Please design the front long side of a bin stacker's base; 24 a year. Measure lengths from the magazine's middle, positive against the bins' travel, heights from the floor, and widths from the machine's centre line.

- Bins slide along the inner side, where a deck shelf is attached to an upright face 184 mm out.
- Cross bars pass underneath at -770, -622, -190 and 302, their tops 100 mm high. At all but -622 an M12 foot stud rises to 135 mm, 233 mm out.
- Guards and guides stand on top at 180 mm. Their M6 screws are 214 mm out, at -655, -490, -400, -260, -190, -100 and 100.
- A lift column's M8 bolts come down at 262 and 300, 229 mm out, and need nuts.
- An end plate closes the base at -804. The other end may run to 350.
- Loader columns stand from 250 mm out. Their foot plates lie on the bar at -622, from 246 mm out.
- On the bar at -190 a tube 80 mm high stands from 245 mm out.

Allow 600 N in the middle of the longest span between feet. The shop is oily.

The part needs an upright face, a top and a bottom, so I fold one 3.04 mm S235 sheet into a channel 80 mm high and 61 mm deep. It is laser-cut, and painted after the base is welded.

The channel opens outward. That leaves the inner face flat for the deck shelf and lets a spanner reach the column's nuts under the top flange. The flanges end 245 mm out, against the tube at -190 and 1 mm short of the loader's foot plates.

The longest span between feet is 580 mm. 600 N in its middle gives 600 x 580 / 4 = 87 N m. With a section modulus of about 14,200 mm³ beside a screw hole that is 6 MPa, so the sheet is chosen for handling and welding, not strength.

An M6 thread would get only three turns in this sheet. The seven guard holes therefore take clinch nuts. The column bolts get 9 mm holes, and the foot studs pass through 13.5 mm holes.

The model, in build123d:

```python
"""Base channel front."""

from build123d import *

GA11 = 3.04
PL6 = 6.35
PL10 = 9.53
CLEAR = {3: 3.4, 4: 4.5, 5: 5.5, 6: 6.6, 8: 9, 10: 11, 12: 13.5}  # ISO 273 medium holes
CLINCH = {4: 5.4, 5: 6.4, 6: 8.7}  # holes for self-clinching nuts in sheet
GUIDE_Y = 184
BASE_X, BASE_Z, BASE_Y = (-810, 340), (100, 180), 245
FIX_Y = 214  # row of screws in the base's top flange
FOOT_Y = 233
LEG_BAR_X = -770
CYLINDER_BAR_X = (-190, 302)
ROLLER_GUIDE_FIX = (-655, -490)
FILL_GUARD_FIX = (-400, -260)
TOWER_GUIDE_FIX = (-100, 100)
COLUMN_BOLTS, COLUMN_BOLT_Y = (262, 300), 229
HOOD_FIX = [(-190, FIX_Y, BASE_Z[1]), (232, COLUMN_BOLT_Y, BASE_Z[1] + PL10)]
BUCKET_AT = (-349, 80, 445)  # only the rear channel (side = 1) uses this
STAY_FIX = 22
ADD, CUT = Mode.ADD, Mode.SUBTRACT
X, Y, Z = Vector(1, 0, 0), Vector(0, 1, 0), Vector(0, 0, 1)
WAYS = {"x": X, "y": Y, "z": Z}


def across(axis, at):
    return Plane(WAYS[axis] * at, x_dir=Y if axis == "x" else X, z_dir=-Y if axis == "y" else WAYS[axis])


def about(half, middle=0):
    return (middle - half, middle + half)


def grid(us, vs):
    return [(u, v) for u in us for v in vs]


def outline(plane, corners):
    """A sketch through corners (u, v) or (u, v, radius)."""
    with BuildSketch(plane) as sketch:
        Polygon(*[c[:2] for c in corners], align=None)
        for u, v, r in (c for c in corners if c[2:] and c[2]):
            fillet(sketch.vertices().sort_by_distance((u, v, 0))[0], r)
    return sketch.sketch


def prism(axis, span, corners, mode=ADD):
    extrude(outline(across(axis, min(span)), corners), abs(span[1] - span[0]), dir=WAYS[axis], mode=mode)


def rounds(axis, span, d, centres=((0, 0),), mode=ADD):
    with BuildSketch(across(axis, min(span))) as sketch:
        with Locations(*centres):
            Circle(d / 2)
    extrude(sketch.sketch, abs(span[1] - span[0]), dir=WAYS[axis], mode=mode)


def holes(axis, span, d, centres=((0, 0),)):
    rounds(axis, span, d, centres, CUT)


def fold(axis, span, line, t, inside=None):
    """Sheet of thickness t on the left of a line, bent at each corner to an inside radius that is usually t."""
    points, r = [Vector(*p) for p in line], inside or t
    ways = [(b - a).normalized() for a, b in zip(points, points[1:])]
    near, far = [], []
    for point, come, go in zip(points, ways[:1] + ways, ways + ways[-1:]):
        turn, other = come.cross(go).Z, point + Z.cross(come + go) * (t / (1 + come.dot(go)))
        radii = (0, 0) if abs(turn) < 1e-9 else (r + t, r) if turn > 0 else (r, r + t)
        near.append((point.X, point.Y, radii[0]))
        far.append((other.X, other.Y, radii[1]))
    prism(axis, span, near + far[::-1])


def other_hand(side, plane=Plane.XZ):
    if side < 0:
        mirror(about=plane, mode=Mode.REPLACE)


side = -1

top, low = (BASE_Z[1] - GA11, BASE_Z[1]), (BASE_Z[0], BASE_Z[0] + GA11)
own = about(STAY_FIX, BUCKET_AT[0]) if side > 0 else FILL_GUARD_FIX
with BuildPart() as part:
    fold("x", (BASE_X[0] + PL6, BASE_X[1]), [(BASE_Y, BASE_Z[1]), (GUIDE_Y, BASE_Z[1]), (GUIDE_Y, BASE_Z[0]), (BASE_Y, BASE_Z[0])], GA11)
    holes("z", top, CLINCH[6], grid((*ROLLER_GUIDE_FIX, *own, *TOWER_GUIDE_FIX, HOOD_FIX[0][0]), [FIX_Y]))
    holes("z", top, CLEAR[8], grid(COLUMN_BOLTS, [COLUMN_BOLT_Y]))
    holes("z", low, CLEAR[12], grid((LEG_BAR_X, *CYLINDER_BAR_X), [FOOT_Y]))
    other_hand(side)

result = part.part
```
